Belts run along both sides of a robot's wrist fork and need covers. Datum: the fork's gasket face, with x forward from the wrist axis and z up.

The face's outline runs from x −269 to x 58 and is 136 mm high, square behind and rounded in front to a 68 mm radius about x −10. Its rim is 11 mm wide, but 5 mm at the back. Six M4 threads, 9 mm deep, stand at x −250, −134 and −18, z ±62.5. Pulleys and shaft ends stand out of the face between x −251 and x 21, within z ±21. They reach 19 mm at the wrist axis; the motor pulleys behind it reach 12 mm, and their shafts 15 mm.

The cover may stand out 40 mm at most, since the wrist works inside fixtures. It gets knocked, and spatter and splashes land on it. The right and left sides have the same hole pattern, mirrored. We need 600 a year, and tooling money is short.

Tooling money points to one cover for both sides. The hole pattern is the same above and below the middle, so a cover that is symmetrical top to bottom fits left and right, and one pattern makes all 600.

It is an A356 sand casting, which stands knocks and spatter that would mark a plastic shell. The outside rises 30 mm and slopes in to a narrower crown, so that it slides off a fixture's edge. The crown is 4 mm thick, which leaves 26 mm of depth for the 19 mm that the pulleys and shaft ends need. The back wall slopes in over the rearmost pulley and clears it by about 3 mm.

The rim is milled, to press the gasket. The M4 heads sit in 9 mm counterbores cut into the sloping flank. Toward the rim each cap screw's head still stands about 2.6 mm proud of the flank, and a fixture's edge can catch there. Button head screws must take their place: their heads, 7.6 mm wide and 2.2 mm high, fit the same counterbores and stand only about 0.4 mm proud, with a rounded edge. Behind each one a 17 mm boss inside keeps the cut from breaking through the wall.

CAD program (CadQuery, mm):

```python
"""Side cover. The same casting closes both sides of the fork.
It is drawn lying down: x is the brief's x, y runs along the brief's z, and z points away from the fork, from 0 at the cover's milled rim."""

import math
import cadquery as cq

DRAFT = 1.5  # on cast faces
STOCK = 3  # on cast faces that are machined
CLEAR = {2: 2.4, 3: 3.4, 4: 4.5, 5: 5.5, 6: 6.6, 8: 9, 10: 11, 16: 18}

FORK_BACK = -269
FORK_HALF_H = 68
FORK_END = -10
FORK_RIM = 11
COVER_H, COVER_LIP, COVER_WALL, COVER_CROWN = 30, 3, 4, (-243, -1, 32)  # the crown: rear end, centre and radius of its round end
COVER_SPOTS = [(x, z) for x in (-250, -134, -18) for z in (-62.5, 62.5)]


def bullet(z, back, centre, radius, corner):
    """The fork's side outline: square behind, round in front."""
    return (
        cq.Workplane("XY", origin=(0, 0, z))
        .moveTo(centre, radius)
        .lineTo(back + corner, radius)
        .tangentArcPoint((back, radius - corner), relative=False)
        .lineTo(back, -radius + corner)
        .tangentArcPoint((back + corner, -radius), relative=False)
        .lineTo(centre, -radius)
        .threePointArc((centre + radius, 0), (centre, radius))
        .close()
        .val()
    )


COVER_SEAT, COVER_SINK = 8, (9, 4)  # counterbore: diameter, depth
COVER_BOSS = 17  # inside, behind each counterbore


def cover_body(rim, wall):
    back, centre, radius = COVER_CROWN

    def foot(z, more=0):
        return bullet(z, FORK_BACK + rim * 0.75 - more, FORK_END, FORK_HALF_H - rim + more, 2)

    crown = bullet(COVER_H - wall, back + wall * 0.45, centre, radius - wall * 0.35, 2)
    return cq.Workplane(obj=cq.Solid.makeLoft([foot(-STOCK, 0.25), foot(COVER_LIP + rim * 0.25), crown], True))


def cover_room():
    top = COVER_BOSS / 2 - COVER_H * math.tan(math.radians(DRAFT))
    boss = cq.Solid.makeCone(COVER_BOSS / 2, top, COVER_H, cq.Vector(0, 0, COVER_H / 2), cq.Vector(0, 0, -1))
    bosses = cq.Workplane("XY").pushPoints(COVER_SPOTS).eachpoint(lambda loc: boss.moved(loc))
    return cover_body(FORK_RIM, COVER_WALL).cut(bosses)


cover = cover_body(0, 0).cut(cover_room())

# the milled rim
sole = (
    cq.Workplane("XY", origin=((FORK_BACK + FORK_END + FORK_HALF_H) / 2, 0, 0))
    .rect(340, 2 * FORK_HALF_H + 6)
    .extrude(-(STOCK + 3))
)
cover = cover.cut(sole)

# the screw holes, counterbored from above the cast face
cover = (
    cover.copyWorkplane(cq.Workplane("XY", origin=(0, 0, COVER_SEAT + STOCK)))
    .pushPoints(COVER_SPOTS)
    .cboreHole(CLEAR[4], COVER_SINK[0], COVER_SINK[1] + STOCK)
)

result = cover
```
